- Six of these carry the slewing ring of a small robot arm above its floor plate, around a servo; 300 a year.
- They stand on a 109 mm circle. Distance from floor plate to ring: 45 mm.
- From below, an M4 screw passes the plate and reaches 11.2 mm into the post. From above, one passes the ring and reaches 10.5 mm.
- A drum wall stands 6.0 mm outside the circle; cables move inside it.
- The ring brings a tilting moment of 14 Nm, either way.
- Indoors, dry apart from a rare spill.

Tilt loads the outermost post with 4 × 14 / (6 × 0.109) = 86 N in push or pull. That is trivial for any metal, so thread depth and equal length decide the part.

I take 6061 hexagon bar, 9.525 mm across flats. It needs no milling, a spanner holds it while the screws are tightened, and its corners reach 5.5 mm from the axis, inside the 6.0 available. It is sawn, then faced, chamfered, drilled and tapped at each end in the lathe.

The threads are 13 mm deep, past the longer screw's 11.2, over a 16 mm drilled depth that gives the tap room. About 11 mm stays solid in the middle. Facing both ends sets the 45 mm, and the six must match, or the ring is pulled out of flat. The end chamfers take off the hexagon's sharp corners, over a length of 0.74 mm, and leave a round seat.

CAD program (CadQuery, mm):

```python
"""Post."""

import math

import cadquery as cq

PITCH = {2: 0.4, 2.5: 0.45, 3: 0.5, 4: 0.7, 5: 0.8}
POST_AF = 9.525
POST_H = 45
POST_THREAD = 13
POST_DRILL = 16


def turned(profile):
    """Revolves (radius, z) points about z."""
    return cq.Workplane("XZ").polyline(profile).close().revolve(360, (0, 0, 0), (0, 1, 0))


r = POST_AF / 2
post = cq.Workplane("XY").polygon(6, POST_AF / math.cos(math.pi / 6)).extrude(POST_H)
post = post.intersect(
    turned([(0, 0), (r, 0), (r + 1, 1), (r + 1, POST_H - 1), (r, POST_H), (0, POST_H)])
)

# A blind hole that ends in the drill's point.
drill = 4 - PITCH[4]
hole = turned(
    [
        (0, 0),
        (4 / 2, 0),
        (4 / 2, POST_THREAD),
        (drill / 2, POST_THREAD),
        (drill / 2, POST_DRILL),
        (0, POST_DRILL + 0.3 * drill),
    ]
)
post = post.cut(hole).cut(hole.mirror("XY", (0, 0, POST_H / 2)))

result = post
```
